A robot's head nods on a servo at one side and a small ball bearing at the other. This piece holds that bearing in the head's frame.

- Datum: the outer face of the frame's cheek, on the tilt axis; outward is positive. The cheek is 2 mm aluminium with a 13.5 mm hole.
- The bearing is 8 × 16 × 5 mm and must lie from 0 to 5 mm, held both ways along the axis.
- Its pin has a head 10.4 mm across, from 5 to 8 mm. Pin and bearing are pressed in together from the cheek's side, head first, by the outer ring.
- A fixed yoke leg stands 2 mm inside the cheek's inner face, and the cheek swings past it by ±15°. Nothing may stand out there.
- Load: 60 N across the axis, from the head's weight and a hand's push.
- 150 a year.

Only 2 mm is free on the inner side, so everything sits outside the cheek. A flange 38 mm across and 5 mm thick lies flat on it. Three M3 threads on a 30 mm circle take countersunk screws from the inside, whose heads end flush.

The 16 mm bore is as deep as the bearing is wide. Behind it a lip, 13.5 mm across, stops the outer ring and lets the 10.4 mm pin head through. The cheek's own hole is smaller than the bearing too, so once screwed on it closes the seat. No clip is needed.

Turning suits a round piece with one fit that matters: flange face and bore are cut in one chucking, so the bearing stands square to the cheek. A boss of 22 mm, 7 mm from the cheek, backs the lip. 6061-T6 carries 60 N easily on a seat of 16 × 5 mm: 0.75 MPa.

CAD program (CadQuery, mm):

```python
"""Tilt housing."""

import cadquery as cq

CHEEK_T = 2
TILT_HOUSING_PROFILE = [(8.3, 0), (19, 0), (19, 5), (11, 5), (11, 7), (6.75, 7), (6.75, 5), (8, 5), (8, 0.3)]

# A half section (radius, z) revolved about z.
housing = cq.Workplane("XZ").polyline(TILT_HOUSING_PROFILE).close().revolve(360, (0, 0), (0, 1))

# Round holes
holes = (
    cq.Workplane("XY", origin=(0, 0, -CHEEK_T))
    .polarArray(15, -90, 360, 3)
    .circle(3 / 2)
    .extrude(8)
)

result = housing.cut(holes)
```
